Fourteen cables and air lines, a 30 mm bundle, rise through the middle of a robot's turning base joint. They need a fixed guard that also keeps the gearbox grease in.

Heights are from the underside of the base's deck. The deck is 15 mm thick with a 45 mm bore; under it is a 68 mm spot face with three M4 threads on a 56 mm circle. From 15 to 55 mm stands the gearbox's fixed carrier, bore 45.2 mm, where grease must not pass. Above it, gears with a 48 mm bore spin at about 1,000 rpm up to 125 mm. From 127 to 134 mm a 45 mm lip seal turns round the guard at up to 30 rpm. The top plate ends at 136 mm.

A rubber bush made for a 39 mm bore grips the bundle at the foot. The guard goes in from below.

A steel tube does both jobs: it shields the cables and gives the lip seal a track. I turn it from C45 hollow bar, plunge-grind the seal's track to Ra 0.2 to 0.8 µm, so that no spiral tool marks carry grease past the lip, and blacken it.

Outside it is 44.96 mm, which fits the deck, suits the seal and clears the spinning gears by 1.5 mm. The 39 mm bore takes the bush and leaves a 3 mm wall. The tube reaches 141 mm above the deck's underside, 5 mm past the top plate, so the cables never meet that edge. The bore's ends are chamfered 0.8 mm.

The top end has to slip through the lip seal, so its outside tapers down to 41.5 mm over the top 4 mm. A plain 0.5 mm chamfer would leave it 43.96 mm across, about 2.5 mm more than a 45 mm seal wants, and the edge could cut or fold the lip. The taper starts at 137 mm, clear of the seal, and leaves a 0.45 mm flat round the bore's chamfer.

A 66 × 5 mm flange at the foot takes three M4 screws from below. Grease is stopped by an O-ring of 2 mm cord, 23 mm above the deck's underside, inside the fixed carrier. Its groove is 42 mm in diameter, which leaves 1.6 mm for the cord, a 20% squeeze, and 1.5 mm of wall beneath.

The model, in OpenSCAD:

```openscad
// J1 cable tube, for the robot's turning base joint.
//
// z points up from the flange's lower face, which lies 5 mm below the deck's underside.

$fn = 180;
eps = 0.5;

LEAD_IN = 0.5;
BORE_LEAD = 0.8;
FIT = 0.04;
J1_TUBE = [45, 39, 66, 5, 146];  // outside, bore, flange, its thickness, length
TUBE_RING_D = 42;  // O-ring between the tube and the reducer
TUBE_RING_Z = 28;
RING_GROOVE = 2.7;
TUBE_TAPER = [41.5, 4];  // lead-in for the lip seal: diameter at the top, length

// M4 screws through the flange
BOLT_PCD = 56;
BOLT_COUNT = 3;
BOLT_CLEARANCE_D = 4.5;

d = J1_TUBE[0];
bore_d = J1_TUBE[1];
flange = J1_TUBE[2];
thick = J1_TUBE[3];
length = J1_TUBE[4];


module ring(pcd, count) {
    for (k = [0 : count - 1])
        rotate([0, 0, 360 * k / count])
            translate([pcd / 2, 0, 0])
                children();
}

module tube_profile() {
    polygon([
        // Outside
        [flange / 2 - LEAD_IN, 0],
        [flange / 2, LEAD_IN],
        [flange / 2, thick - LEAD_IN],
        [flange / 2 - LEAD_IN, thick],
        [(d - FIT) / 2, thick],
        // A long taper in place of the top chamfer opens the seal's lip
        [(d - FIT) / 2, length - TUBE_TAPER[1]],
        [TUBE_TAPER[0] / 2, length],
        // Inside
        [bore_d / 2 + BORE_LEAD, length],
        [bore_d / 2, length - BORE_LEAD],
        [bore_d / 2, BORE_LEAD],
        [bore_d / 2 + BORE_LEAD, 0]
    ]);
}

module annulus(bore_d, outer_d, start, end) {
    rotate_extrude()
        translate([bore_d / 2, start])
            square([(outer_d - bore_d) / 2, end - start]);
}

// Clearance holes through the grip
module drill() {
    ring(BOLT_PCD, BOLT_COUNT)
        translate([0, 0, -eps])
            cylinder(d = BOLT_CLEARANCE_D, h = thick + 2 * eps);
}


difference() {
    rotate_extrude() tube_profile();
    annulus(TUBE_RING_D, d + 2 * eps, TUBE_RING_Z - RING_GROOVE / 2, TUBE_RING_Z + RING_GROOVE / 2);
    drill();
}
```
